- Carries a hand-operated slide valve between the two rails of a guide handle.
- The rails are 40 mm wide, 300 mm between centres, with their tops in one plane. Datum: that plane, midway between the rails.
- The valve lies parallel to the rails, 28 mm up and 25 mm to one side. It has an M20 thread 14 mm long, a 6 mm nut and hexagons 24 mm across flats.
- Its sliding sleeve is 42 mm in diameter and moves in front of the valve's seat.
- A locking pin must rise into the sleeve's path 16.5 mm in front of that seat. Its boss comes from below, with a 20 mm shoulder and a 15.8 mm pilot.
- Hands push with up to 100 N, often in gloves.

The valve needs an upright wall and the pin a level one, so the bridge is a single angle of 3 mm S235, laser-cut and folded. At 330 mm long its foot lies on both rails and ends 5 mm inside their outer faces, which leaves a ledge for the weld.

The wall is 46 mm high. The valve's hexagon reaches 42 mm, so it seats fully. Its hole is 20.5 mm, and the two upper corners are rounded to 10 mm for the hands.

The foot is 35 mm deep. The pin's 16 mm hole sits 19.5 mm from the back of the bend, so the boss's shoulder lies wholly on flat metal, with 5.5 mm left in front. With 100 N in the middle of the 260 mm span, the foot alone sees about 11 MPa. The free edges are broken after folding. The pin's hole is drilled after folding too: its edge is only 4.75 mm from the bend, where the die would pull it out of round.

The part in build123d (millimetres):

```python
"""Valve bridge.

The origin is at one end, on the rails' tops and at the back of the wall, 165 mm to the side of the brief's datum.
x runs along the rails toward the sleeve, y up, and z across the rails toward the valve's side.
"""

from collections import namedtuple
from build123d import *

RIGHT = (1, 0, 0)
BACK = (0, 1, 0)
UP = (0, 0, 1)
ON = (Align.CENTER, Align.CENTER, Align.MIN)
Bore = namedtuple("Bore", "at along d depth pitch", defaults=[0])  # tapped if it has a pitch
PANEL_PLAY = 0.5
ANGLE_R = 1.25  # inner radius of bends in thick sheet, in thicknesses
BRIDGE_L = 330
BRIDGE_FOOT = 35
BRIDGE_H = 46
BRIDGE_T = 3
SLIDE_X = 25
SLIDE_Z = 28
SLIDE_SHUT = 10
SLIDE_TRAVEL = 10
CATCH_PIN = 6
CATCH_PLAY = 0.5
CATCH_X = BRIDGE_T + SLIDE_SHUT + SLIDE_TRAVEL - CATCH_PLAY - CATCH_PIN / 2
CATCH_HOLE = 16


def at(origin, z=UP, x=None):
    return Plane(origin, x_dir=x, z_dir=z).location


def drill(bores):
    for bore in bores:
        with Locations(at(bore.at, bore.along)):
            Cylinder(bore.d / 2, bore.depth, align=ON, mode=Mode.SUBTRACT)


def angle(a, b, length, t):
    """Sheet bent once along z: legs a along x and b along y, inner radius ANGLE_R t."""
    with BuildPart() as part:
        with BuildSketch() as outline:
            Polygon((0, 0), (a, 0), (a, t), (t, t), (t, b), (0, b), align=None)
            fillet(outline.vertices().sort_by_distance((t, t))[0], ANGLE_R * t)
            fillet(outline.vertices().sort_by_distance((0, 0))[0], (ANGLE_R + 1) * t)
        extrude(amount=length)
    return part.part


CATCH_BORE = Bore((CATCH_X, 0, BRIDGE_L / 2 + SLIDE_X), BACK, CATCH_HOLE, 2 * BRIDGE_T)


def folded_bridge():
    with BuildPart() as bridge:
        add(angle(BRIDGE_FOOT, BRIDGE_H, BRIDGE_L, BRIDGE_T))
        fillet(bridge.edges().filter_by(Axis.X).group_by(Axis.Y)[-1], 10)
        drill([Bore((0, SLIDE_Z, BRIDGE_L / 2 + SLIDE_X), RIGHT, 20 + PANEL_PLAY, BRIDGE_T)])
    return bridge.part


with BuildPart() as bridge:
    add(folded_bridge())
    drill([CATCH_BORE])

result = bridge.part
```
